Pitch and yaw of a small drone come from moving surfaces on its V-tail; this is the right one, needed 60 times a year. It turns 25 degrees each way behind a fixed panel whose rear face is 0.75 mm ahead of the hinge axis and is 11.8 mm thick at the root and 6.6 at the tip, 363 mm further out; the trailing edge lies 56 mm behind the axis at the root and 30 at the tip. A fixed fairing of the same section ends at the root, and the surface must turn clear of it. Hinge shanks of 2.5 mm reach 14 mm behind the axis, at 75 mm inboard and 60 and 190 mm outboard of the pushrod's station, which is 98 mm from the root. There a lever with a 22 x 14 mm foot, centred 16 mm behind the axis, needs a flat 5 mm below it and pulls with up to 40 N.

Weight behind a hinge invites flutter, so I make this surface hollow: sintered PA12 with 1 mm walls, filled and painted. The last 90 mm toward the tip are solid, as little room is left between the walls there. The hollow is open at the root, where the powder comes out, and passes behind the hinge blocks so that none is trapped.

The nose is bevelled by 27 degrees above and below, 2 more than the throw, so neither edge meets the fixed panel. Solid blocks 6 mm wide hold the hinge shanks, in 2.6 mm holes.

At the pushrod the surface is less than 5 mm deep below its middle. A raised pad therefore brings the lever's foot to the height it needs. The trailing edge is about 0.9 mm thick, which prints reliably and survives handling.

The part in CadQuery (millimetres):

```python
"""Ruddervator right.

x points forward, -y outboard, z out of the upper face. The fixed panel's root is at y = -22 and the trailing edge at x = -620;
the surface itself starts at y = -24. It is drawn as the left one, then mirrored."""

import math
import cadquery as cq

HINGE_GAP, HINGE_D, HINGE_L = 0.75, 2.5, 14
SERVO = (30, 29, 10)
SERVO_FACE = SERVO[2] / 2
FIN_THICK = 0.1
FIN_WALL = 1
FIN = ((22, -451, -620), (385, -535, -620))  # span, leading edge, trailing edge
FLAP_CHORD = (56, 30)
FLAP_LINK = 120
FLAP_HINGES = (-75, 60, 190)
ALONG_X = cq.Location((0, 0, 0), (0, 90, 0))
FLAP_SLOPE = (FLAP_CHORD[0] - FLAP_CHORD[1]) / (FIN[1][0] - FIN[0][0])


def edges_at(plan, span):
    """Leading and trailing edge of a straight-tapered panel."""
    (a, *inner), (b, *outer) = plan
    return [p + (q - p) * (span - a) / (b - a) for p, q in zip(inner, outer)]


def flap_hinge():
    """In the tail panel, at the pushrod: y lies along the hinge line."""
    x = FIN[0][2] + FLAP_CHORD[0] - FLAP_SLOPE * (FLAP_LINK - FIN[0][0])
    return cq.Location((x, FLAP_LINK, 0), (0, 0, math.degrees(math.atan(FLAP_SLOPE))))


HORN_FOOT = (22, 14)
HORN_X = -16


def fin_section(span, inset=0, back=1):
    """Symmetric four-digit section; with an inset, the room inside it, as far back as that share of the chord."""
    front, rear = edges_at(FIN, span)
    chord = front - rear
    points = []
    for u in (back * share for share in (0.04, 0.1, 0.2, 0.35, 0.55, 0.78, 1)):
        half = 5 * FIN_THICK * chord * (0.2969 * u ** 0.5 - 0.126 * u - 0.3516 * u ** 2 + 0.2843 * u ** 3 - 0.1036 * u ** 4)
        points.append((front - u * chord - inset * (1 - u) ** 8, half + 0.45 * u - inset))
    outline = [*points[::-1], (front - 1.5 * inset, 0), *[(x, -z) for x, z in points]]
    return cq.Workplane("XZ", origin=(0, span, 0)).spline(outline).close().val()


def fin_body(start, end, inset=0, back=1):
    sections = [fin_section(span, inset, back) for span in (start, end)]
    return cq.Workplane(obj=cq.Solid.makeLoft(sections, True))


def ahead_of(x, z=0, tilt=0):
    """Block that takes away all in front of a plane along the hinge line."""
    face = flap_hinge() * cq.Location((x, 0, z), (0, 90 - tilt, 0))
    return cq.Workplane(cq.Plane(face)).rect(1000, 1000).extrude(300)


def make_ruddervator_left():
    root, tip = FIN[0][0] + 2, FIN[1][0]
    hinges = [(0, y) for y in FLAP_HINGES]
    room = (
        fin_body(root - 3, tip - 90, FIN_WALL, 0.88)
        .cut(ahead_of(-4))
        .cut(cq.Workplane(cq.Plane(flap_hinge())).pushPoints(hinges).box(2 * HINGE_L - 4, 6, 30))
    )
    flap = fin_body(root, tip)
    for k in (0, 1, -1):  # bevelled nose
        flap = flap.cut(ahead_of(-HINGE_GAP, 1.8 * k, 27 * k))
    seat = (  # seat of the horn
        cq.Workplane(cq.Plane(flap_hinge() * cq.Location((HORN_X, 0, -SERVO_FACE))))
        .rect(*HORN_FOOT)
        .extrude(SERVO_FACE - 0.7)
        .edges("|Z")
        .fillet(3)
    )
    pins = (
        cq.Workplane(cq.Plane(flap_hinge() * ALONG_X))
        .pushPoints(hinges)
        .circle(HINGE_D / 2 + 0.05)
        .extrude(-(HINGE_L + 0.3))
    )
    return flap.union(seat).cut(room).cut(pins)


result = make_ruddervator_left().mirror("XZ")
```
